A small drone's rotor needs a shaft that joins its gear to its propeller and turns at up to 7,150 rpm with 8 mN m and 0.72 N of lift. Heights count from the foot of the lower bush. The two oiled bronze bushes have 2 mm bores and span 0 to 3 and 12.3 to 15.3 mm. Between them sits a plastic gear whose hub grips from 7.4 to 12.1 mm with a 1.92 mm bore. The propeller's bore runs from 17.4 to 27.2 mm and has a flat 0.70 mm from the axis, from about 22.4 mm up. On the opposite side a 1.4 mm screw crosses it at 25.5 mm, with its centre 1.28 mm off the shaft's axis, and must keep the propeller from flying off. At four to a drone, that makes 800,000 a year.

Running in bronze for the drone's life calls for a hard, smooth, rust-resistant surface, so the shaft is 420 stainless, cut from wire and pointed in a header, knurled where the gear grips, hardened and ground. It is 1.96 mm across, which leaves 0.04 mm in the bushes and makes a 0.04 mm press in the gear. The length is 28.7 mm, and 0.25 mm chamfers lead both ends in.

Two cuts hold the propeller. A flat 0.3 mm deep runs along the top 4.9 mm and carries the torque. It also lets the propeller on in one position only, so the screw hole always meets the second cut.

That one is a notch 0.45 mm deep and 1.8 mm long on the opposite side. The screw lies in it like a cotter, 0.05 mm off its floor, and its ends stop the propeller from lifting off. Between the two flats 1.21 mm of steel remains.

CAD program (FreeCAD, mm):

```python
"""Rotor shaft. The origin is at its foot, 1.5 mm below the lower bush's; SHAFT_Z, SHAFT_KEY_Z and PROP_SCREW_Z count from the floor that the drone stands on.
The knurl under the gear, from z = 8.9 to 13.6, is not drawn. The D-flat clocks the propeller, so that its screw finds the notch and lies in it like a cotter"""

import FreeCAD as App
import Part
from FreeCAD import Vector

SHAFT_D, SHAFT_Z, SHAFT_L, SHAFT_POINT, SHAFT_FLAT, SHAFT_FLAT_L = 1.96, 23, 28.7, 0.25, 0.45, 1.8
SHAFT_KEY, SHAFT_KEY_Z = 0.3, 46.8          # the D-flat that clocks and drives the propeller
PROP_SCREW_Z = 50

flat = PROP_SCREW_Z - SHAFT_Z
key = SHAFT_KEY_Z - SHAFT_Z

shaft = Part.makeCylinder(SHAFT_D / 2, SHAFT_L)
shaft = shaft.makeChamfer(SHAFT_POINT, [e for e in shaft.Edges if isinstance(e.Curve, Part.Circle)])
shaft = shaft.cut(Part.makeBox(SHAFT_D / 2 + SHAFT_FLAT, 2 * SHAFT_D, SHAFT_FLAT_L,
                               Vector(SHAFT_D / 2 - SHAFT_FLAT, -SHAFT_D, flat - SHAFT_FLAT_L / 2)))
shaft = shaft.cut(Part.makeBox(SHAFT_D / 2 + SHAFT_KEY, 2 * SHAFT_D, SHAFT_L - key,
                               Vector(-SHAFT_D, -SHAFT_D, key)))

result = shaft.removeSplitter()
Part.show(result)
```
